This stem carries 630 A to the moving contact of a vacuum switch and slides 5 to 7 mm outwards to open it. Datum is its outer end face, contacts closed: a lug with a 13 mm hole and a drive rod bolt on there with M12, at up to 15 N m. A guide of 22 mm bore spans 26.8 to 66.8 mm, with two opposed keys, 3.9 mm wide, whose tips lie 8.7 mm from the axis. A bellows cuff, 28.5 mm inside, is brazed at 94 to 97 mm; a cup with an 18 mm hole sits at 97 mm, and the contact's 18 mm seat ends at 102.5 mm. Travel must stop at 9 mm, and 3 mm of inward wear must be visible from outside. It bears 400 N along and 60 N across, may weigh 0.4 kg, and is needed 20,000 times a year.

The stem is oxygen-free copper for conductivity in vacuum. Its collar is cold forged on rod; turning, tapping and milling follow.

The sliding part is 21.8 mm across, for 0.2 mm of play. At the 18 mm deep thread and keyways 241 mm² is left, or 2.6 A/mm². The stem weighs about 0.33 kg.

Keyways 4 mm wide are open at the outer end, so the guide slides on. They run 3 mm into the 25 mm collar, so the keys stay free until the collar, at 75.8 mm, stops the stem after 9 mm. A cone leads the cuff onto its 28.4 mm seat, and a 17.9 mm neck takes cup and contact.

Two flats, 18 mm apart and just outside the guide, take a spanner, because bolting torque must not reach the bellows. A groove at 23.8 mm, interrupted by the flats, has just disappeared into the guide after 3 mm of wear.

The model, in CadQuery:

```python
"""Moving stem. z = 0 is the face that takes the braid and the drive rod; a spanner on the flats holds the stem while they are bolted on."""

from math import radians, tan
import cadquery as cq

STROKE = 6  # rated contact gap
TRAVEL = STROKE + 3  # the stem's collar meets the bush well past the largest set gap of 7
EROSION = 3  # of both contacts together
BRAZE_PLAY = 0.1  # on the diameter of a brazed seat
RUNNING_PLAY = 0.2  # of the moving stem in its bush, whose bore closes in the cold
EDGE, SMALL_EDGE = 0.5, 0.3
MOVING_CAP_H = 7.5
GUIDE_BORE = 22
STEM_D = GUIDE_BORE - RUNNING_PLAY
SOCKET_D, SOCKET_DEPTH = 18, 1.5  # seats of the stems' necks
NECK_D = SOCKET_D - BRAZE_PLAY
COLLAR_D = 25
KEYS, KEYWAY_W, KEYWAY_FLOOR = 2, 4, 8.5  # the floors from the axis
FLATS_AF, FLATS_Z, FLATS_L = 18, 19.5, 7.5  # ISO 272 spanner size for M12, close under the bush
MARK_W, MARK_DEPTH = 0.5, 0.2  # wear mark
THREAD_D = 12
MOVING_MOUTH = 12.5
THREAD_L, CORE_D, CORE_L, DRILL_POINT = 18, 10.2, 24, 140
CONTACT_H = 6
BELLOWS_ID = 28.5
BELLOWS_L = 58
CUFF_L = 3
CUFF_SEAT_D, CUFF_LEAD = BELLOWS_ID - BRAZE_PLAY, 5  # on the stem a cone leads the cuff onto its seat
SEAT_H = 6
FLANGE_T = 2
BOSS_H = 4
BUSH_L = 40
SLOT_DEPTH = 2
LUG_H = SLOT_DEPTH + 0.2
ENVELOPE_Z = 42.5
MOVING_CAP_Z = ENVELOPE_Z - MOVING_CAP_H
SEAT_Z = MOVING_CAP_Z - SEAT_H
BUSH_Z = SEAT_Z + SLOT_DEPTH - LUG_H - FLANGE_T
MARK_Z = BUSH_Z - EROSION
COLLAR_Z = BUSH_Z + BUSH_L + TRAVEL
BELLOWS_Z = MOVING_CAP_Z + BOSS_H
BELLOWS_TOP = BELLOWS_Z + BELLOWS_L
CUFF_Z = BELLOWS_TOP - CUFF_L
CONTACT_Z = 107  # where the contacts meet
MOVING_STEM_L = CONTACT_Z - CONTACT_H + SOCKET_DEPTH
KEYWAY_L = COLLAR_Z + 1  # to the centre of its round end


def tapped_hole(mouth, d=THREAD_D, length=THREAD_L, core=CORE_D, core_l=CORE_L):
    """A countersunk, blind tapped hole: the stems' M12, unless other sizes are given."""
    point = core / 2 / tan(radians(DRILL_POINT / 2))
    return (
        cq.Workplane("XZ")
        .polyline([(0, 0), (mouth / 2, 0), (d / 2, (mouth - d) / 2), (d / 2, length),
                   (core / 2, length), (core / 2, core_l), (0, core_l + point)])
        .close()
        .revolve(360, (0, 0), (0, 1))
    )


hole = tapped_hole(MOVING_MOUTH)

# stop collar, and seat of the bellows' upper cuff
collar = (
    cq.Workplane("XZ")
    .polyline([(0, COLLAR_Z), (COLLAR_D / 2, COLLAR_Z), (COLLAR_D / 2, CUFF_Z - CUFF_LEAD), (CUFF_SEAT_D / 2, CUFF_Z),
               (CUFF_SEAT_D / 2, BELLOWS_TOP), (0, BELLOWS_TOP)])
    .close()
    .revolve(360, (0, 0), (0, 1))
)

# the wear mark has gone into the bush when the closed contacts are spent
mark = (
    cq.Workplane("XZ")
    .moveTo(STEM_D / 2, MARK_Z + MARK_W / 2)
    .rect(2 * MARK_DEPTH, MARK_W)
    .revolve(360, (0, 0), (0, 1))
)

flats = (
    cq.Workplane("XY", origin=(0, 0, FLATS_Z))
    .polarArray((FLATS_AF + STEM_D) / 2, 0, 360, KEYS)
    .rect(STEM_D, STEM_D)
    .extrude(FLATS_L)
)

stem = (
    cq.Workplane("XY")
    .circle(STEM_D / 2)
    .extrude(COLLAR_Z)
    .union(cq.Workplane("XY").circle(NECK_D / 2).extrude(MOVING_STEM_L))
    .union(collar)
    .faces("<Z").edges().chamfer(SMALL_EDGE)
    .faces(">Z").edges().chamfer(EDGE)
    .cut(hole)
    .cut(mark)
    .cut(flats)
)

for side in (1, -1):  # a keyway at each side, open to the end
    keyway = (
        cq.Workplane("YZ", origin=(side * KEYWAY_FLOOR, 0, 0))
        .slot2D(2 * KEYWAY_L + KEYWAY_W, KEYWAY_W, 90)
        .extrude(side * STEM_D)
    )
    stem = stem.cut(keyway)

result = stem
```
